A hood slides by hand on an ABS tube, and something must keep it on, stop it at both ends and let it stay where it is put. Heights are from the tube's flat top.

The roof there is 2 mm thick and has a slot of 12.1 x 7.1 mm, in which your part is glued. Under the slot runs a soft water tube, whose top lies 3 mm below the flat top. The hood's strap lies from 1.9 to 4.2 high and has a slot 30 mm long and 7.5 mm wide. Travel must be 18 mm. A sponge ring under the strap pushes it up; your part has to hold it down against that, so that friction keeps the hood in place.

A fabric wrap and bedding lie over it, so nothing may catch. There is room up to 30 mm high. It is washed often. We need 500 a year.

One small ABS moulding does all three jobs, and ABS glues well to the tube.

The stem is 12 x 7 mm. In the strap's 30 mm slot that leaves the 18 mm of travel, and the slot's ends are the stops. It fits the roof's slot almost without play and reaches 2.5 mm down, right through the roof, so the glue has the full thickness. It ends 0.5 mm above the water tube. Nothing on the stem sets its depth, and the sponge pushes the head up while the glue is wet, so a jig, hollowed to the head's arch to keep it level, must hold the crown 7.8 mm above the tube's flat top until it has set.

The head is 17 x 22 mm and starts at 4.2 mm, on the strap's top face. It overlaps the 7.5 mm slot by about 7 mm on each side, so the sponge presses the strap flat against it, and that gives the friction.

Above, the head is arched both ways: 3.6 mm high in the middle, 1.9 mm at the middle of its sides and ends, with edges rounded 1 mm, so fabric slides over it from side to side and along the tube. With an arch only across, the front and rear ends would stand up to 3.6 mm high and almost upright, where fabric can catch; the lengthwise arch, at a radius of 22 mm, takes 1.7 mm off them. At the corners both arches add up, so these are rounded 5 mm in plan, which leaves them 1.1 mm high. Corners of 2 mm would be only 0.5 mm high, too low for the rounded edge. The stem is hollow, with 1.7 mm walls, to avoid a sink mark in the head.

The part in CadQuery (millimetres):

```python
"""Hood button. The tube's flat top lies at z = 214 (SPINE_TOP), and x runs along the tube."""

import math
import cadquery as cq


def tan(degrees):
    return math.tan(math.radians(degrees))


def prism(length, width, radius, h0, h1, draft):
    """A rounded rectangle extruded from height h0 to h1; it narrows toward h1 by the draft."""
    inset = abs(h1 - h0) * tan(draft)
    first = cq.Sketch().rect(length, width).vertices().fillet(radius).reset()
    last = cq.Sketch().rect(length - 2 * inset, width - 2 * inset).vertices().fillet(radius - inset).reset()
    return (
        cq.Workplane("XY", origin=(0, 0, h0))
        .placeSketch(first, last.moved(cq.Location(cq.Vector(0, 0, h1 - h0))))
        .loft(ruled=True)
    )


def barrel(crown, across, along, half):
    """A barrel that lies along y, from -half to half, with its top at height crown; across and along are the top's radii in y and in x."""
    axis = crown - along
    end = along - across + math.sqrt(across**2 - half**2)
    return (
        cq.Workplane("XY", origin=(0, 0, axis))
        .moveTo(0, -half)
        .lineTo(end, -half)
        .threePointArc((along, 0), (end, half))
        .lineTo(0, half)
        .close()
        .revolve(360, (0, 0), (0, 1))
    )


DRAFT, FINE_DRAFT = 1, 0.6
SPINE_TOP = 214
STRAP_TOP = 218.2
BUTTON_STEM = (12, 7)
BUTTON_CROWN = (3.6, 36, 22)  # height, and radius across the tube and along it

top = STRAP_TOP
button = (
    prism(17, 22, 5, top, top + 5, 3)  # its corners are round enough to stay higher than the rounded edge needs
    .intersect(barrel(top + BUTTON_CROWN[0], BUTTON_CROWN[1], BUTTON_CROWN[2], 12))
    .faces(">Z")
    .edges()
    .fillet(1)
)
stem = prism(BUTTON_STEM[0] + 0.04, BUTTON_STEM[1] + 0.04, 1.02, top, SPINE_TOP - 2.5, FINE_DRAFT)
pocket = prism(BUTTON_STEM[0] - 3.4, BUTTON_STEM[1] - 3.4, 0.6, SPINE_TOP - 2.5, top + 1.2, DRAFT)

result = button.union(stem).cut(pocket)
```
